- Frames the control panel on an instrument's sloping steel front, and holds its film, display filter and lamps.
- Datum: the panel's centre, x right, y up the slope, on the steel's surface.
- Room on the slope: 223 × 117.
- M3 screws pass through the steel at x −86, 14 and 86, y ±37. The film must hide them.
- Film: 185.5 × 86.5 × 0.3, glued on flat.
- Keys in the film: fourteen, 16 × 9 and 0.8 high. Twelve at x 45, 62.5 and 80, y 23.5, 11.5, −0.5 and −12.5; two at x 53.75 and 71.25, y −25. The film must give under each.
- Filter: 92.6 × 29.1 × 1.5 at (−39.5, 6), flush under the film, which is open over 89 × 25.5 there.
- Light pipes, shank 3.9, head 5.5: (−66, −27.5), (−40.5, −17.5), (−15, −27.5), (−40.5, −37.5), (30.5, 23.5).
- Finger pressure only; 80 a year.

Eighty a year would not repay a mould, so the bezel is routed from 5 mm ABS sheet. White sheet needs no paint. Every cut is made from the front, in one set-up.

The outside is 205 × 104. A recess of 186 × 87, 2.5 deep, takes the film with 0.25 all round. The keys' tops then lie 5 − 2.5 − 0.3 − 0.8 = 1.4 below the rim, so a flat object laid on the panel does not press them. The rim is rounded, 4 outside and 2 inside.

The floor is 2.5 thick and rests on the steel. Its six screw holes are countersunk so that the film lies flat over the heads. Under the keys it is cut right through, 53 × 60, which clears them by at least 1 and lets the film give.

The filter drops into a pocket 1.5 deep, flush with the floor, and rests on a ledge 2 wide. Five 4 mm holes guide the light pipes, whose heads stop on the floor.

The model, in build123d:

```python
"""Bezel."""

from build123d import *

CLEAR = {2: 2.4, 2.5: 2.9, 3: 3.4, 4: 4.5, 5: 5.5, 6: 6.6, 8: 9}  # clearance holes
SINK = {2.5: 5.6, 3: 6.72}  # ISO 10642 heads
BEZEL_W, BEZEL_H, BEZEL_T, BEZEL_R, BEZEL_FLOOR = 205, 104, 5, 11, 2.5
BEZEL_EDGE, FACE_EDGE = 4, 2  # radii outside and inside the rim
FACE_W = 186
FACE_H = 87
FACE_R = 4
DISPLAY_AT, DISPLAY_W, DISPLAY_H, DISPLAY_R, FILTER_T, FILTER_LAP = (-39.5, 6), 89, 25.5, 2.5, 1.5, 2
LAMP_HOLE = 4
LAMPS = [(-66, -27.5), (-40.5, -17.5), (-15, -27.5), (-40.5, -37.5), (30.5, 23.5)]
KEYPAD_AT = (62.5, -1)
KEYPAD_WINDOW = (53, 60, 2.5)  # in the bezel, so that the film gives under a finger
PANEL_STUDS = [(x, y) for x in (-86, 14, 86) for y in (-37, 37)]


def within(origin, seats):
    """The seats in the coordinates of a piece that stands at origin."""
    return [origin.inverse() * seat for seat in seats]


HOME = Location()
HIGH = (Align.CENTER, Align.CENTER, Align.MAX)
CUT = Mode.SUBTRACT


def drill(seats, d, depth=12, origin=HOME):
    """Holes from the seats into a piece that stands at origin."""
    with Locations(*within(origin, seats)):
        Cylinder(d / 2, depth, align=HIGH, mode=CUT)


def opening(seats, width, height, radius, depth=6):
    with BuildPart() as punch:
        with BuildSketch():
            RectangleRounded(width, height, radius)
        extrude(amount=-depth)
    with Locations(*seats):
        add(punch.part, mode=CUT)


with BuildPart() as bezel:
    with BuildSketch():
        RectangleRounded(BEZEL_W, BEZEL_H, BEZEL_R)
    extrude(amount=BEZEL_T)
    fillet(bezel.edges().group_by(Axis.Z)[-1], BEZEL_EDGE)
    opening([Pos(0, 0, BEZEL_T)], FACE_W, FACE_H, FACE_R, BEZEL_T - BEZEL_FLOOR)
    fillet(bezel.faces().sort_by(Axis.Z)[-1].inner_wires()[0].edges(), FACE_EDGE)
    display = [Pos(*DISPLAY_AT, BEZEL_FLOOR)]
    opening(display, DISPLAY_W + 2 * FILTER_LAP, DISPLAY_H + 2 * FILTER_LAP, DISPLAY_R, FILTER_T)
    opening(display, DISPLAY_W, DISPLAY_H, DISPLAY_R)
    opening([Pos(*KEYPAD_AT, BEZEL_FLOOR)], *KEYPAD_WINDOW)
    drill([Pos(*p, BEZEL_FLOOR) for p in LAMPS], LAMP_HOLE)
    with Locations(*[(*p, BEZEL_FLOOR) for p in PANEL_STUDS]):
        CounterSinkHole(CLEAR[3] / 2, SINK[3] / 2, counter_sink_angle=90)

result = bezel.part
```
